The jack of our N-type arrester needs its female centre contact. Datum: the rear face of the PTFE bead that it butts against.

A brass spigot, 1.95 mm across, stands 2.5 mm out of the bead and is soldered to the contact; solder has to be fed in after the parts are together. The jack's reference plane is at 8.9 mm, and the standard puts the contact's open end 4.88 to 5.24 mm beyond it. Up to that plane the surrounding bore is 7.0 mm, and the line must be 50 ohms.

The mating pin is 1.613 to 1.676 mm in diameter. It must be gripped firmly every time, including after the fattest pin has been in. Solder must not stiffen the gripping part. Feed current 2 A. One per product, 50,000 a year.

Gripping a range of pins and recovering needs a spring material, so I choose phosphor bronze, gold plated for a steady contact. It is turned and drilled from bar, then slit.

The tube is 14.0 mm long, which sets the open end 5.1 mm past the reference plane. It is 3.08 mm outside, 49 ohms in the 7.0 mm bore.

Two crossed slits, 0.4 mm wide and 8.5 mm long, make four fingers. Only a lip at the end is narrow, 1.45 mm, so a 1.65 mm pin lifts each finger by 0.1 mm. The lip is 7.5 mm from the fingers' root, and the strain there is about 0.2%, so they spring back. A 90° lead-in, 2.1 mm wide, guides the pin.

The rest of the bore is 2.0 mm and takes the spigot, with a 0.8 mm feed hole 2 mm from the end. The slits start 3 mm beyond the spigot, clear of the solder.

The part in OpenSCAD (millimetres):

```openscad
// Socket.

$fn = 96;

CONTACT_D = 3.08;
SEAT_DEPTH = 9.1;
SOCKET_AHEAD = 5.1;
BARREL_AT = 24;
BARREL_L = 23.5;
JACK_L = 23.5;
ROD_L = 28;
BEAD_L = 4;
SOLDER_D = 2;
// cross hole that feeds and vents a solder cup
FEED_D = 0.8;
FEED_AT = 2;
LIP_D = 1.45;
LIP_L = 1;
LEAD_D = 2.1;
SLIT_W = 0.4;
SLIT_L = 8.5;
PORT_AT = 11;
BODY_L = BARREL_L + JACK_L;
PORT_Y = BARREL_AT + PORT_AT;
REAR_STEP_Y = PORT_Y + ROD_L / 2 + BEAD_L;
SOCKET_L = BARREL_AT + BODY_L - SEAT_DEPTH + SOCKET_AHEAD - REAR_STEP_Y;
eps = 0.01;

// Length of a drill's point.
function cone(d, angle = 118) = d / 2 / tan(angle / 2);

// An outline of [diameter, z] points revolved about z.
module turned(outline) {
    rotate_extrude()
        polygon([for (p = outline) [p[0] / 2, p[1]]]);
}

lip = SOCKET_L - LIP_L;

module socket() {
    difference() {
        turned([
            [CONTACT_D, 0], [CONTACT_D, SOCKET_L],
            [LEAD_D, SOCKET_L], [LIP_D, SOCKET_L - cone(LEAD_D - LIP_D, 90)],
            [LIP_D, lip], [SOLDER_D, lip - cone(SOLDER_D - LIP_D)], [SOLDER_D, 0]
        ]);

        translate([0, 0, FEED_AT])
            rotate([-90, 0, 0])
                cylinder(d = FEED_D, h = CONTACT_D / 2 + eps);

        // four fingers, whose lips the mating pin spreads
        for (a = [0, 90])
            rotate([0, 0, a])
                translate([-CONTACT_D, -SLIT_W / 2, SOCKET_L - SLIT_L])
                    cube([2 * CONTACT_D, SLIT_W, SLIT_L + eps]);
    }
}

socket();
```
